In each eyepiece of a binocular, one part has to give the view its sharp round edge and also hold the lenses in place. The objective has a focal length of 201 mm and the view must be at least 4.6 degrees wide; the image lies 18.6 mm ahead of the front vertex of the first eyepiece lens, which is the datum. That lens is 22.9 mm across, its front face has a 50 mm radius, and the light needs 21 mm through it. The surrounding cell is open in front, with a 24x0.5 inside thread from 22 to 13 mm ahead of the datum and a 23 mm bore from 12 mm ahead onwards. The lenses must be pressed back firmly enough to squeeze a 1 mm sealing cord behind them; 40,000 a year, in dry nitrogen.

Image plane and lens are nearly 19 mm apart, so one threaded tube can do both jobs: its front lip frames the image and its rear end presses on the lens rim. That saves a separate clamping ring.

It is turned from 6061 tube and anodised black, 21.3 mm long. The lip's opening is 17.8 mm, which gives 17.8/201 rad = 5.1 degrees. The rest of the bore is 21 mm, so the tube itself cuts off no light and leaves a wall just under 1 mm.

The rear end is turned square with only a 0.2 mm broken edge, and touches the lens on a ring 21.4 mm across, outside the used glass. That puts the back of the lip's 17.8 mm edge 18.8 mm ahead of the lens vertex, within 0.3 mm of the image. The tube behind the thread is 22.9 mm and centres in the cell's bore.

Two notches for the spanner are 1 mm deep. The lip is 1.6 mm thick, so a complete round edge remains behind them and the notches don't show in the view.

CAD program (OpenSCAD, mm):

```openscad
// Field stop. z = 0 is its front end, 20.1 mm ahead of the lens vertex; z runs towards the lens.

$fn = 96;

// broken edges of turned pieces
EDGE = 0.3;
FINE_EDGE = 0.2;
EYE_D = 23;
EYE_CLEAR = 21;
FIELD_D = 17.8;
GLASS_PLAY = 0.1;
// for the ring spanner
NOTCH_WIDE = 2;
NOTCH_DEEP = 1;
STOP_THREAD = [24, 0.5];
THREAD_LONG = 6.5;
THREAD_EDGE = 0.55;
FIELD_LONG = 1.6;
LENGTH = THREAD_LONG + 14.8;

thread_r = STOP_THREAD[0] / 2;
tube_r = (EYE_D - GLASS_PLAY) / 2;
field_r = FIELD_D / 2;
clear_r = EYE_CLEAR / 2;

// A stepped round body along z with its bore
module body() {
    rotate_extrude()
        polygon([
            [thread_r - THREAD_EDGE, 0],
            [thread_r, THREAD_EDGE],
            [thread_r, THREAD_LONG - THREAD_EDGE],
            [tube_r, THREAD_LONG],
            [tube_r, LENGTH - FINE_EDGE],
            [tube_r - FINE_EDGE, LENGTH],
            [clear_r + FINE_EDGE, LENGTH],
            [clear_r, LENGTH - FINE_EDGE],
            [clear_r, FIELD_LONG],
            [field_r + EDGE, FIELD_LONG],
            [field_r, FIELD_LONG - EDGE],
            [field_r, EDGE],
            [field_r + EDGE, 0],
        ]);
}

module notches() {
    for (x = [thread_r, -thread_r])
        translate([x, 0, 0])
            cube([STOP_THREAD[0] / 3, NOTCH_WIDE, 2 * NOTCH_DEEP], center = true);
}

difference() {
    body();
    notches();
}
```
